One side of the yoke that holds a drone's camera, and the housing of its tilt motor. Datum: where the tilt axis x and the roll axis y cross; y runs aft, z up.

The camera's end is at x 11.3 and must turn freely. The motor is 14 mm across and 5.1 mm deep, with its back at x 16.6 and its output toward the camera. Only the 1.8 mm next to its back stand still; from 1.95 mm on, its full width turns with the camera. It is glued in and has to be centred on the tilt axis. At the rear a cross-piece, 11.9 mm high and reaching x 16.45, enters the part from the camera's side and ends at y 18.46. A 1.4 mm screw goes forward into it at x 13.7, z −2. The motor's lead, up to 2 mm thick, leaves aft at x 13.7, z 3.4.

The yoke rolls 35° each way under a plate 18.4 mm above the roll axis. A lip of the plate, 18 mm wide and centred on x 0, hangs down to 15.1 mm above the axis at y −7.0 to −5.8; its lower corners are rounded to 1 mm. Peak torque is 5 mN m. Build rate: 100,000 a year.

I make it a shallow cup in PC-ABS, open toward the camera, with 1.1 mm walls: a round cap of 18 mm over the motor, and a bar 14.4 mm high running back to y 19.6. It starts at x 11.6, so the camera has 0.3 mm to turn in, and ends at x 17.7. At 35° of roll its chamfered corner rises 17.2 mm, about 1.2 mm under the plate. The lip is closer: the cap passes its corner by about 0.6 mm.

Three ribs on the floor centre the motor on a 14.06 mm circle. They are 1.6 mm high, so they touch only the part of the motor that stands still, and end 0.35 mm short of the rim that turns. The glue goes on the floor, under the motor's back; if it rises past 1.8 mm, it can lock the motor.

The screw and the lead pass the rear wall through slots, 1.6 and 2.4 mm wide, open toward the camera. The lead is laid in sideways with its plug on, and the tool, pulled along the tilt axis, forms both slots without a slide. Their sides lean 3° where steel shuts on steel.

The model, in FreeCAD:

```python
"""Motor cheek."""

import math
import FreeCAD as App
import Part
from FreeCAD import Vector

WALL = 1.1
DRAFT = 1.0
SHUT_OFF = 3
CORNER, UPRIGHT_CORNER = 0.5, 0.7  # inside radii between wall and floor, and between two walls
SMALL_CLEAR = 1.6  # thread-forming screws of covers and modules
CAP_D, CHEEK_X, CHEEK_W, CHEEK_HALF, CHEEK_L = 18, 11.6, 6.1, 7.2, 19.6
BRIDGE_SCREW = (13.7, -2)
CABLE_WAY = (13.7, 3.4)
CABLE_SLOT = 2.4
PANCAKE_D = 14


def slope(degrees):
    return math.tan(math.radians(degrees))


def outline(x0, x1, y0, y1, radius, z, inset=0.0):
    """A rectangular wire at height z, moved inward by inset."""
    x0, x1, y0, y1 = x0 + inset, x1 - inset, y0 + inset, y1 - inset
    if not radius:
        return Part.makePolygon([Vector(x0, y0, z), Vector(x1, y0, z), Vector(x1, y1, z), Vector(x0, y1, z), Vector(x0, y0, z)])
    r = max(radius - inset, 0.2)
    corners = []
    for x, y, start in ((x0 + r, y0 + r, 180), (x1 - r, y0 + r, 270), (x1 - r, y1 - r, 0), (x0 + r, y1 - r, 90)):
        angles = [math.radians(start + turn) for turn in (0, 45, 90)]
        corners.append([Vector(x + r * math.cos(a), y + r * math.sin(a), z) for a in angles])
    edges = []
    for corner, following in zip(corners, corners[1:] + corners[:1]):
        edges.append(Part.Arc(*corner).toShape())
        edges.append(Part.LineSegment(corner[-1], following[0]).toShape())
    return Part.Wire(edges)


def pad(oblong, z0, z1, inset=0.0, draft=DRAFT):
    """Extrudes an outline from z0 to z1, narrowing by the draft on the way."""
    narrowing = abs(z1 - z0) * slope(draft)
    return Part.makeLoft([outline(*oblong, z0, inset), outline(*oblong, z1, inset + narrowing)], True, True)


def level_edges(shape, z):
    """The edges that lie wholly at one height."""
    return [e for e in shape.Edges if abs(e.BoundBox.ZMin - z) < 0.01 and abs(e.BoundBox.ZMax - z) < 0.01]


# sketches in (y, z), heights in x
ALONG_X = App.Placement(Vector(0, 0, 0), App.Rotation(Vector(1, 1, 1), 120))


def cheek_skin(inset, x0, x1, corner=1.4):
    """A round cap on a straight bar, from the open side at x0 to x1."""
    height = x1 - x0
    radius = CAP_D / 2 - inset
    cap = Part.makeCone(radius, radius - height * slope(DRAFT), height, Vector(0, 0, x0))
    bar = pad((0, CHEEK_L, -CHEEK_HALF, CHEEK_HALF, corner), x0, x1, inset)
    return cap.fuse(bar).removeSplitter()


def cheek_room(x0, floor):
    room = cheek_skin(WALL, x0, floor, WALL + UPRIGHT_CORNER)
    return room.makeFillet(CORNER, level_edges(room, floor))


def cheek_slots():
    """Slots in the rear wall, for the screw and for the leads."""
    slots = []
    for (x, z), width in ((BRIDGE_SCREW, SMALL_CLEAR), (CABLE_WAY, CABLE_SLOT)):
        slots.append(pad((CHEEK_L - 2, CHEEK_L + 1, z - width / 2, z + width / 2, 0), x + width / 2, CHEEK_X, draft=-SHUT_OFF))
    return slots


x0, x1 = CHEEK_X, CHEEK_X + CHEEK_W
floor = x1 - WALL

part = cheek_skin(0, x0, x1)
part = part.makeChamfer(0.5, level_edges(part, x1))
part = part.cut(cheek_room(x0, floor))
for slot in cheek_slots():
    part = part.cut(slot)

# ribs centre the tilt motor's stator
inner, outer = PANCAKE_D / 2 + 0.03, CAP_D / 2 - 0.6
rib = Part.makeBox(outer - inner, 2, 1.6, Vector(-outer, -1, floor - 1.6))
for turn in (0, 115, -115):
    part = part.fuse(rib.rotated(Vector(0, 0, 0), Vector(0, 0, 1), turn))
part = part.removeSplitter()

result = part.transformed(ALONG_X.toMatrix())
Part.show(result)
```
